The electronics box of a survey boat, about 1 kg on its sled, needs a floor across the forward bay. Take the box's centre as datum, with x aft. The hull offers a flat ledge on each side at one height; its inner edge curves from 141 mm off centre at x = -78 through 158 mm at x = 33 to 166 mm at x = 144. The sled slides forward under two keyhole studs at (-62, ±30) and is held by two M4 screws at (134, ±12), driven from above. Both studs and nuts are self-clinching and need 5.4 mm holes. A dropped boat gives 10 g, about 100 N. The bay is closed but may be damp. Volume: 200 a year.

The shelf bridges the bay and is bonded to both ledges. It is a flat blank of 5052-H32, laser cut: soft enough for clinched studs and nuts, and with no bends to make.

The plan follows the ledges, 316 mm wide in front and 372 mm aft over 222 mm of length, so each side rests on 13 to 20 mm.

Three windows save weight: 130 × 96 mm in the middle and 170 × 40 mm on each side. Ahead of and behind the middle one 92 mm of sheet remain in all. With 100 N at mid-span of about 316 mm, the moment is 7,900 N mm. At 1.9 mm thickness the stress is 7,900 / (92 × 1.9² / 6) = 143 MPa, under the sheet's yield of about 190 MPa. The four clinch holes lie in the solid strips ahead of and behind that window.

CAD program (OpenSCAD, mm):

```openscad
// Fore shelf.

$fn = 96;

clinch_d = 5.4;
fore_shelf = [[-78, 158], [144, 186]];  // its corners on one side
fore_shelf_t = 1.9;
fore_shelf_r = 10;
// [middle, [length, width, corner radius]]
fore_shelf_windows = [
    [[36, 0], [130, 96, 15]],
    for (y = [-114, 114]) [[34, y], [170, 40, 15]]
];
sled_screws = [for (y = [-12, 12]) [134, y]];
sled_studs = [for (y = [-30, 30]) [-62, y]];

module rounded_rectangle(length, width, r) {
    offset(r = r)
        square([length - 2 * r, width - 2 * r], center = true);
}

module flat() {
    difference() {
        offset(r = fore_shelf_r)
            offset(delta = -fore_shelf_r)
                polygon([
                    for (p = fore_shelf) [p[0], -p[1]],
                    for (i = [len(fore_shelf) - 1 : -1 : 0]) fore_shelf[i]
                ]);
        for (w = fore_shelf_windows)
            translate(w[0])
                rounded_rectangle(w[1][0], w[1][1], w[1][2]);
        for (p = concat(sled_screws, sled_studs))
            translate(p)
                circle(d = clinch_d);
    }
}

linear_extrude(height = fore_shelf_t)
    flat();
```
